Design the shaft of a universal motor, with the drill's pinion cut on its end. Zero is the front face of the pinion-side bearing; positive is rearwards.

Two 608 bearings sit at 0 to 7 and 108.5 to 115.5. Between them the shaft carries a fan with a 9.44 mm bore from 10.5 to 18.5, then the armature on an insulating sleeve with a 9.5 mm bore as far as 108. A grease shield with an 8.6 mm hole surrounds the shaft from -5 to 0.

The driven gear's axis is 25.59 mm away. It has 65 teeth, module 0.7, 20 degrees, a left-hand helix of 10 degrees and profile shift -0.7. Its face spans -18 to -10 and slides 1.6 mm rearwards in use.

Speed is 27,900 rpm, which the gears must bring down to 3,000. A jammed bit puts 12 Nm on the gear. 100,000 shafts a year.

The ratio asks for 7 teeth, which need a profile shift to avoid undercut; +0.7 also matches the gear. The pinion overhangs its bearing, and this decides the shaft.

At 12 Nm the teeth push with 553 N. Behind them the shaft is 4.7 mm thick, more than the 4.2 mm tooth roots, and opens to the journal in a cove of 11 mm radius where the hob can run out. The worst section is 4.8 mm across, 8 mm from the load: 553 x 8 / 10.8 mm³ = 410 MPa, with a higher peak in the 0.5 mm fillet beside the teeth. I therefore use tempered 42CrMo4, with pinion and cove induction hardened and the cove ground.

The teeth run from -18.5 to -7.5, so the gear is still 0.9 mm inside them at full slide. The journals are 8.004 mm for a light press in the bearings. The 9.53 mm core presses into fan and armature, has tapered lead-ins, and gives both bearings a shoulder. The fan and the insulating sleeve creep when hot, so the press alone can't be trusted to keep them from slipping. A straight knurl from 10.5 to 28.5 therefore bites into the fan and the sleeve's front: 60 sharp ridges, raised to 9.6 mm, stand 0.035 mm out of the core. A jam sends 12 x 7 / 65 = 1.3 Nm through the sleeve, or 270 N at the ridges. Over 10 mm of sleeve they offer 60 x 0.035 x 10 = 21 mm², so the plastic bears 13 MPa, which it stands even hot; the fan takes far less. The fan goes on from the front and the sleeve from the rear, so each crosses only its own ridges.

CAD program (CadQuery, mm):

```python
"""Rotor shaft, built along z, which runs rearwards; the brief's zero, the front face of the pinion-side bearing, is at z = 43.5."""

import math
import cadquery as cq

TIGHT = 0.03
BEARING_FIT = 0.004
MODULE, HELIX, PRESSURE = 0.7, 10, 20
PINION_BACKLASH = 0.1
PINION_TEETH = 7
SHIFT = 0.7
PINION_D = 6.9
B608 = (8, 22, 7)
PINION_BEARING_X = 43.5
REAR_BEARING_X = 152
SHAFT_D, SHAFT_LEAD, PINION_X, SHAFT_END = 9.5, (0.3, 1), (25, 36), 159.5  # the pinion's teeth run on past the gear at full slide
NECK_D, NECK_FILLET, HOB_R = 4.7, 0.5, 11  # the teeth's run-out is a ground cove on the hob's radius, thicker than their roots
JOURNAL_X = PINION_X[1] + NECK_FILLET + math.sqrt(HOB_R**2 - (HOB_R - (B608[0] + BEARING_FIT - NECK_D) / 2) ** 2)
KNURL_X, KNURL_D, KNURL_RIDGES, KNURL_FOOT = (54, 72), 9.6, 60, 0.1  # it bites into the fan and the sleeve's front, which creep when hot


def tan(degrees):
    return math.tan(math.radians(degrees))


def helical_teeth(teeth, tip_d, shift, helix, backlash, z0, z1):
    """An involute wheel from z0 to z1, with a tooth on +x at z0."""
    pitch_r = MODULE * teeth / 2 / math.cos(math.radians(helix))
    alpha = math.atan(tan(PRESSURE) / math.cos(math.radians(helix)))
    base_r, root_r = pitch_r * math.cos(alpha), pitch_r - MODULE * (1.25 - shift)
    half = (math.pi / 2 + 2 * shift * tan(PRESSURE)) / teeth - backlash / 2 / pitch_r + math.tan(alpha) - alpha

    def polar(r, angle):
        return r * math.cos(angle), r * math.sin(angle)

    def flank(r, way, middle):
        roll = math.acos(min(base_r / r, 1))
        return polar(r, middle + way * (half - math.tan(roll) + roll))

    radii = [root_r + (tip_d / 2 - root_r) * k / 6 for k in range(7)]
    pitch = 2 * math.pi / teeth
    outline = cq.Workplane("XY", origin=(0, 0, z0)).moveTo(*flank(root_r, -1, 0))
    for k in range(teeth):
        middle = k * pitch
        rising, falling = ([flank(r, way, middle) for r in radii] for way in (-1, 1))
        outline = (
            outline.spline(rising[1:], includeCurrent=True)
            .threePointArc(polar(tip_d / 2, middle), falling[-1])
            .spline(falling[-2::-1], includeCurrent=True)
            .threePointArc(polar(root_r, middle + pitch / 2), flank(root_r, -1, middle + pitch))
        )
    return outline.close().twistExtrude(z1 - z0, math.degrees((z1 - z0) * tan(helix) / pitch_r))


def straight_knurl(ridges, tip_d, foot, z0, z1):
    """Sharp ridges from z0 to z1, whose feet lie inside the core."""
    r, pitch = tip_d / 2, 2 * math.pi / ridges
    corners = [(r - abs(way) * foot, k * pitch + way * foot / r) for k in range(ridges) for way in (-1, 0, 1)]
    points = [(radius * math.cos(angle), radius * math.sin(angle)) for radius, angle in corners]
    return cq.Workplane("XY", origin=(0, 0, z0)).polyline(points).close().extrude(z1 - z0)


journal, core, shoulder = (B608[0] + BEARING_FIT) / 2, (SHAFT_D + TIGHT) / 2, PINION_BEARING_X + B608[2]
neck, end, (drop, lead_in) = NECK_D / 2, PINION_X[1], SHAFT_LEAD
bulge = NECK_FILLET * (1 - math.sqrt(0.5))
shaft = (
    cq.Workplane("XZ")
    .moveTo(0, end)
    .lineTo(neck + NECK_FILLET, end)
    .threePointArc((neck + bulge, end + bulge), (neck, end + NECK_FILLET))
    .tangentArcPoint((journal, JOURNAL_X), relative=False)
    .lineTo(journal, shoulder)
    .lineTo(core - drop, shoulder)
    .lineTo(core, shoulder + lead_in)
    .lineTo(core, REAR_BEARING_X - lead_in)
    .lineTo(core - drop, REAR_BEARING_X)
    .lineTo(journal, REAR_BEARING_X)
    .lineTo(journal, SHAFT_END - 0.5)
    .lineTo(journal - 0.5, SHAFT_END)
    .lineTo(0, SHAFT_END)
    .close()
    .revolve(360, (0, 0, 0), (0, 1, 0))
    .union(helical_teeth(PINION_TEETH, PINION_D, SHIFT, HELIX, PINION_BACKLASH, *PINION_X))
    .union(straight_knurl(KNURL_RIDGES, KNURL_D, KNURL_FOOT, *KNURL_X))
)

result = shaft
```
